A worm drives a table's gear wheel from below. This block holds the worm's bearings and slides toward the wheel to set the backlash. Origin: worm axis under the wheel; x toward the motor, y back, z up.

- Worm: 34.5 mm across, entering from +x
- Bearings: 40 mm pair, x 56 to 80; floating 35 x 11, x −61 to −50
- End covers: M4 at y ±18, z ±17; the +x one clamps the pair
- Wheel: 321 across, 14 wide, centred at z 173
- Trough: walls y −24 and 28, floor z −25; travel ±0.5 in z
- Guide pin: 8 mm, x 0, y 21, up to z −17.5
- M6 lock screws through the rear wall: x ±46, z 19; x ±20, z −18
- From below, y 21: M6 pull screws x ±34, push screws x ±58
- Grease from the front: x 0, z −11
- If the table jams, 2,170 N along x and 790 N downward
- 120 a year

Both bearings must share one line, so I bore them from one end. From the motor side the bore steps down from 40 to 36.5 to 35 mm, and the worm slides in with 1 mm round its thread. The far seat is longer than its bearing, which can float.

The block is milled from 6061, 147.5 x 51 x 51 mm. It sits on the trough's rear wall, where the four lock screws hold it, and has 1 mm of room under it for the travel. The guide pin's slot is 8.1 mm wide and open to the rear, so the pin steers the block without keeping it off that wall.

The wheel enters through a window from the front and top, scooped to 323 mm. That gives 1 mm of clearance, or 0.5 with the mesh fully closed. The scoop leaves only about 1.5 mm over the inner edge of the thrust seat, so it is cut after boring.

The model, in FreeCAD:

```python
"""Worm carrier."""

import math
import FreeCAD as App
import Part
from FreeCAD import Vector

X, Y, Z = Vector(1, 0, 0), Vector(0, 1, 0), Vector(0, 0, 1)
MODULE = 1.75
TEETH = 180
WORM_PITCH_D = 31
WHEEL_PITCH_D = MODULE * TEETH
CENTRES = (WHEEL_PITCH_D + WORM_PITCH_D) / 2
CARRIER_FAR, CARRIER_NEAR, CARRIER_FRONT, CARRIER_REAR, CARRIER_BOTTOM, CARRIER_TOP = -65, 82.5, -23, 28, -24, 27
ROOM_D, WHEEL_WAY_D, MESH_X, MESH_Z, MESH_Y, MESH_R = 36.5, 323, 48, 9, 9.5, 6.5
LOCK_UPPER = (46, 19)
LOCK_LOWER = (20, -18)
MESH_SCREW_Y = 21
PULL_X = 34
GUIDE_W = 8.1
GUIDE_REACH = 8
GUIDE_DEPTH = 12
GREASE_Z = -11
FLOAT_D = 35
FLOAT_B = 11
FLOAT_X = -61
THRUST_D = 40
THRUST_X = 56
CAP_SCREW_Y = 18
CAP_SCREW_Z = 17
PITCH = {4: 0.7, 6: 1}
TAP_DRILL = {4: 3.3, 6: 5}
POINT = math.tan(math.radians(31))  # a 118 degree drill point's height over its radius
MOUTH = 0.3  # lead-in of tapped holes


def revolved(points, axis):
    """A round piece from the points of half its section."""
    return Part.Face(Part.makePolygon(points + points[:1])).revolve(Vector(0, 0, 0), axis, 360)


def tapped(places, way, d, depth):
    """Tools for like tapped holes that enter a face at these points, along way."""
    drill_d = TAP_DRILL[d]
    drill_depth = depth + 2.5 * PITCH[d]
    rows = [(0, 0), (d + 2 * MOUTH, 0), (d, MOUTH), (d, depth), (drill_d, depth), (drill_d, drill_depth),
            (0, drill_depth + POINT * drill_d / 2)]
    tool = revolved([Vector(w / 2, 0, s) for w, s in rows], Z)
    turn = App.Rotation(Z, way)
    return [tool.transformed(App.Placement(p, turn).toMatrix()) for p in places]


def corners(x, y, z):
    return [Vector(x, i * y, k * z) for i, k in ((1, 1), (-1, 1), (-1, -1), (1, -1))]


LOCK_PLACES = [(i * x, z) for x, z in (LOCK_UPPER, LOCK_LOWER) for i in (1, -1)]
FLOAT_SEAT_X = FLOAT_X + FLOAT_B + 1
LOCK_THREADS = tapped([Vector(x, CARRIER_REAR, z) for x, z in LOCK_PLACES], Y * -1, 6, 11.5)
PULL_THREADS = tapped([Vector(i * PULL_X, MESH_SCREW_Y, CARRIER_BOTTOM) for i in (-1, 1)], Z, 6, 12)
GREASE_WAY = Part.makeCylinder(3 / 2, 10, Vector(0, CARRIER_FRONT, GREASE_Z), Y)  # takes a grease gun's needle, and the grease screw's tip shuts it
CAP_THREADS = tapped(corners(CARRIER_NEAR, CAP_SCREW_Y, CAP_SCREW_Z), X * -1, 4, 10.5)
END_CAP_THREADS = tapped(corners(CARRIER_FAR, CAP_SCREW_Y, CAP_SCREW_Z), X, 4, 9.5)
CARRIER_BORE_ROWS = [(0, CARRIER_NEAR), (THRUST_D + 1.6, CARRIER_NEAR), (THRUST_D, CARRIER_NEAR - 0.8), (THRUST_D, THRUST_X), (ROOM_D, THRUST_X), (ROOM_D, FLOAT_SEAT_X),
                     (FLOAT_D, FLOAT_SEAT_X), (FLOAT_D, CARRIER_FAR), (0, CARRIER_FAR)]

carrier = Part.makeBox(CARRIER_NEAR - CARRIER_FAR, CARRIER_REAR - CARRIER_FRONT, CARRIER_TOP - CARRIER_BOTTOM,
                       Vector(CARRIER_FAR, CARRIER_FRONT, CARRIER_BOTTOM))
carrier = carrier.cut(revolved([Vector(s, d / 2, 0) for d, s in CARRIER_BORE_ROWS], X))

# the wheel's way to the worm
way_depth = MESH_Y - CARRIER_FRONT
wheel_way = Part.makeCylinder(WHEEL_WAY_D / 2, way_depth, Vector(0, CARRIER_FRONT, CENTRES), Y)
mesh_room = Part.makeBox(2 * MESH_X, way_depth, 2 * CARRIER_TOP, Vector(-MESH_X, CARRIER_FRONT, MESH_Z))
lower_edges = [e for e in mesh_room.Edges
               if abs(e.CenterOfMass.x) > MESH_X - 0.01 and e.CenterOfMass.z < MESH_Z + 0.01]
mesh_room = mesh_room.makeFillet(MESH_R, lower_edges)
carrier = carrier.cut(wheel_way).cut(mesh_room)

# the guide pin's slot
r = GUIDE_W / 2
slot_low, slot_high = CARRIER_BOTTOM - GUIDE_REACH, CARRIER_BOTTOM + GUIDE_REACH
left, right = Vector(-r, CARRIER_REAR, slot_high), Vector(r, CARRIER_REAR, slot_high)
low_left, low_right = Vector(-r, CARRIER_REAR, slot_low), Vector(r, CARRIER_REAR, slot_low)
slot = Part.Wire([
    Part.LineSegment(left, low_left).toShape(),
    Part.LineSegment(low_left, low_right).toShape(),
    Part.LineSegment(low_right, right).toShape(),
    Part.Arc(right, Vector(0, CARRIER_REAR, slot_high + r), left).toShape(),
])
carrier = carrier.cut(Part.Face(slot).extrude(Y * -GUIDE_DEPTH))

for tool in LOCK_THREADS + PULL_THREADS + [GREASE_WAY] + CAP_THREADS + END_CAP_THREADS:
    carrier = carrier.cut(tool)

result = carrier.removeSplitter()
Part.show(result)
```
